Each gripper needs a rating plate that stays on for its life near oily sheet steel, at -10 to 60 °C. It goes on the front of an anodised aluminium tube, 44.7 mm long, on a flat land on the centre line. The land lies 2.5 mm below the tube's outer face. On both sides of it are milled openings, whose near edges are 14.1 mm apart, and the plate must not reach into them. Nothing rubs on it and it carries no load. It should be legible when read along the tube, and fitting it should need no holes. 2,000 a year.

With no load and no holes allowed, a self-adhesive film is enough. PET, 0.1 mm thick, stands oil and this temperature range, and a steel-rule die cuts it from the roll.

It is 8 mm wide, which leaves 3 mm to the opening on each side, so slight misplacement by hand doesn't bring an edge over the gap. The length of 23.5 mm runs along the tube, the way it is read, and fits well within 44.7 mm. The corners are rounded to 0.8 mm, since sharp corners of a film lift first. The sunken land keeps its edges out of the way of handling.

CAD program (CadQuery, mm):

```python
"""Label. Self-adhesive film; it sticks on at z = 0."""

import cadquery as cq

LABEL_W, LABEL_L, LABEL_T, LABEL_R = 8, 23.5, 0.1, 0.8

result = (
    cq.Workplane("XY")
    .rect(LABEL_W, LABEL_L)
    .extrude(LABEL_T)
    .edges("|Z")
    .fillet(LABEL_R)
)
```
